When a robot vacuum stops, or its bin is lifted out, dust must not fall back through the bin's inlet. The inlet is an opening 54 mm wide and 11 mm high in a flat upright wall, its lower edge 6.7 mm above the bin's floor, with free room inside the bin and above the opening. The closure has to open by itself in the air stream, for which the fan can raise 7000 Pa, let grit and hair pass, and shut again at rest; 300,000 are needed a year.

A hinged door would have a pin for hair to wind round. A plain rubber sheet hung inside the opening is its own hinge, and suction pulls it inward, away from the wall.

It is cut from 0.5 mm EPDM sheet on a steel-rule die, 60 by 20.5 mm with 2 mm corners. The top 5 mm is glued to the wall, ending 2 mm above the opening. The rest hangs free, and overlaps the opening by 3 mm at each side and 2.5 mm below. It ends about 4 mm over the bin's floor, so a little settled dust doesn't jam it.

Bending the sheet by 70° takes about 0.5 N·mm if the bend spreads over 5 mm. Acting on the opening's 594 mm² at a 7.5 mm lever, that is about 100 Pa, a small part of what the fan gives. Thicker sheet would stiffen with the cube of its thickness.

CAD program (FreeCAD, mm):

```python
"""Inlet flap. Hangs inside the bin's inlet. The air stream lifts it; at rest it keeps the dust in.

Drawn at its place in the robot, upside down: z points to the floor, so the glued top edge has the lowest z, and y points into the bin.
"""

import FreeCAD as App
import Part
from FreeCAD import Vector

WELL_Y = (9.5, 92)
INLET_X, INLET_Z = (-37, 17), (52, 63)

PLAY, THIN = 0.4, 1.8  # the gap round the bin where it stands in the robot; the bin's wall
FLAP_Y = WELL_Y[0] + PLAY + THIN - 0.2
FLAP_T = 0.5
FLAP_ROOT = INLET_Z[0] - 2
FLAP = (INLET_X[0] - 3, INLET_X[1] + 3, FLAP_ROOT - 5, INLET_Z[1] + 2.5)

x0, x1, z0, z1 = FLAP
flap = Part.makeBox(x1 - x0, FLAP_T, z1 - z0, Vector(x0, FLAP_Y, z0))
corners = [e for e in flap.Edges if abs(e.CenterOfMass.y - (FLAP_Y + FLAP_T / 2)) < 0.01]
flap = flap.makeFillet(2, corners)

result = flap
Part.show(result)
```
